This cover closes the dust bin of a robot vacuum, and the user lifts the full bin, about 0.3 kg, by it. Zero is the bin's rim, its middle line and its rear outer face (mm): the bin is 128 wide up to y = 75, then 65 wide up to y = 94.5, with 1.8 walls; on each side, at y = 34, a lug 9 wide stands out 0.85 with its underside 10 below the rim, in a niche 18 wide that ends 66.4 from the middle and 14.5 down. A rubber flap must hang from a line 7.5 below the rim at y = 75.7, over an intake 52 wide, a foam gasket about 3 wide must be held against the inside of the walls, and the robot's lid comes down to 1.9 above the rim. It is opened now and then for cleaning, and 100,000 are needed a year.

The lid leaves 1.9 mm above the rim, so no handle can stand up. I sink two finger pockets, 18 × 26 mm and 12 mm deep, into a 1.8 mm ABS plate; the user pinches the bridge between them.

The bin hangs on two snap loops, each with a 10 mm wide window over the 9 mm lug. Each carries about 1.5 N, and the hold is 0.7 mm. To pass the lug, a loop 1.7 mm thick bends by up to 0.8 mm over 10 mm: 1.5 × 1.7 × 0.8 / 10² = 2.0 % strain, which ABS bears for occasional opening only if the loop's root is rounded. With a sharp corner between loop and plate, on the side that the bend stretches, a loop may crack off there and drop the bin, so this corner has a 0.5 mm radius. The bin's wall is only 0.05 mm from the loop, and a sharp rim would meet the radius and keep the cover from seating. I therefore ask the bin's designer for a 0.6 mm chamfer on the rim's outer edge, 4 mm long on both sides of each lug, which clears the radius by 0.1 mm. A slope at each loop's foot leads it on and gives a fingernail a grip. The windows widen upward by 3°, so the mould shuts off in them and needs no slides.

Underneath, a rib 1.4 mm wide and 3.2 mm deep runs round 4.1 mm inside the bin's outline and carries the gasket. A second one at the intake carries the flap, so flap and gasket come out with the cover.

The part in build123d (millimetres):

```python
"""Bin cover, z up. The brief's zero, at the bin's rim and rear outer face, lies at y = -56, z = 70 here."""

from build123d import *

THIN = 1.8  # inner walls
DRAFT = 0.6  # upright walls lean by this much
SHUT_OFF = 3  # edges along which one half of a mould slides shut on the other lean by this much
ROOT_R = 0.5
BIN_X, BIN_Y0, BIN_Y1, NOSE_X, NOSE_Y = 64, -56, 19, 32.5, 38.5
BIN_Z1 = 70
WEIR_Y = 19.8
INTAKE_W = 52
INTAKE_Z1 = 62.5
CLASP_Y = -22
CLASP_Z = 60
CLASP_W = 16
CLASP_T = 1.6
PLANES = {"z": (Plane.XY, 1), "y": (Plane.XZ, -1), "x": (Plane.YZ, 1)}


def outline(*corners):
    """A sketch through corners (u, v) or (u, v, radius)."""
    face = Face(Wire.make_polygon([c[:2] for c in corners]))
    for u, v, radius in (c for c in corners if len(c) > 2 and c[2]):
        face = face.fillet_2d(radius, [face.vertices().sort_by_distance((u, v, 0))[0]])
    return face


def symmetric(*half):
    return outline(*half, *[(-c[0], *c[1:]) for c in reversed(half)])


def rect(u0, u1, v0, v1, radius=0):
    return outline((u0, v0, radius), (u1, v0, radius), (u1, v1, radius), (u0, v1, radius))


def centred(width, length, radius=0):
    return rect(-width / 2, width / 2, -length / 2, length / 2, radius)


def prism(sketch, start, end, along="z", draft=DRAFT, at=(0, 0)):
    """The sketch (x, y along z; x, z along y; y, z along x), extruded from start to end."""
    plane, sign = PLANES[along]
    start, end = sign * start, sign * end
    solid = Solid.extrude(Pos(*at, start) * sketch, (0, 0, end - start))
    if draft:
        sides = [f for f in solid.faces() if abs(f.normal_at().Z) < 0.5]
        solid = solid.draft(sides, Plane((0, 0, start), z_dir=(0, 0, end - start)), draft)
    return plane.location * solid


def pad(sketch, start, end, along="z", draft=DRAFT, at=((0, 0),), mode=Mode.ADD):
    add([prism(sketch, start, end, along, draft, place) for place in at], mode=mode)


def pocket(sketch, start, end, along="z", draft=DRAFT, at=((0, 0),)):
    pad(sketch, start, end, along, draft, at, Mode.SUBTRACT)


def inside_corners(part, where=lambda box: True):
    """The sharp inside edges of a part, as far as their bounding boxes are where asked."""
    first, found = {}, []
    for face in part.faces():
        for edge in face.edges():
            if first.setdefault(edge, face) is not face and where(edge.bounding_box()):
                middle = edge @ 0.5
                if face.normal_at(middle).cross(edge % 0.5).dot(first[edge].normal_at(middle)) > 0.7:
                    found.append(edge)
    return found


def mirrored(places):
    return [(side * u, v) for side in (1, -1) for u, v in places]


def hand(side, shape):
    """The shape as it is on the right side (1), or mirrored to the left (-1)."""
    return shape if side > 0 else shape.mirror(Plane.YZ)


def bin_plan(by=0):
    corner = max(4 + by, 0.8)
    return symmetric((BIN_X + by, BIN_Y0 - by, corner), (BIN_X + by, BIN_Y1 + by, 8 + by), (NOSE_X + by, BIN_Y1 + by, 5 - by), (NOSE_X + by, NOSE_Y + by, corner))


def clasp_windows():
    """In the cover's snap loops. They widen upward, since the mould shuts off in them"""
    return [hand(side, prism(rect(BIN_X, BIN_X + 5, -CLASP_W / 2 + 3, CLASP_W / 2 - 3), CLASP_Z - 0.1, BIN_Z1 + THIN, draft=-SHUT_OFF, at=(0, CLASP_Y))) for side in (1, -1)]


under, grips, out = BIN_Z1, mirrored([(17, -14)]), BIN_X + 0.15
with BuildPart() as cover:
    pad(bin_plan(), under, under + THIN, draft=0)
    pad(bin_plan(-THIN - 2.3), under, under - 3.2)  # carries the gasket, which seals on the bin's wall
    pocket(bin_plan(-THIN - 3.7), under - 3.2, under)
    pad(centred(21.6, 29.6, 7.8), under, under - 12, at=grips)  # finger pockets
    pocket(centred(18, 26, 6), under + THIN, under - 12 + THIN, at=grips)
    pad(rect(-INTAKE_W / 2 + 0.6, INTAKE_W / 2 - 0.6, WEIR_Y - 0.1, WEIR_Y + 1.4), under, INTAKE_Z1)  # the intake flap hangs on it
    fillet(inside_corners(cover.part), ROOT_R)
    profile = outline((BIN_X - 1, under + THIN), (BIN_X - 1, under), (out - 0.1, under, ROOT_R), (out + 0.04, CLASP_Z - 3.5),
                      (out + CLASP_T - 0.14, CLASP_Z - 3.5), (out + CLASP_T, under), (out + CLASP_T, under + THIN))  # round at the root, where the bend stretches it; a chamfer on the bin's rim clears this
    loop = prism(profile, -CLASP_W, CLASP_W, "y", 0) & prism(rect(BIN_X - 2, out + 3, -CLASP_W / 2, CLASP_W / 2), under + THIN, CLASP_Z - 4)
    loop -= prism(outline((BIN_X, CLASP_Z - 1.6), (BIN_X, CLASP_Z - 3.6), (BIN_X + 1.1, CLASP_Z - 3.6)), -20, 20, "y", 0)  # lead-in, and a grip for the fingernail
    add([hand(side, Pos(0, CLASP_Y) * loop) for side in (1, -1)])
    add(clasp_windows(), mode=Mode.SUBTRACT)

result = cover.part
```
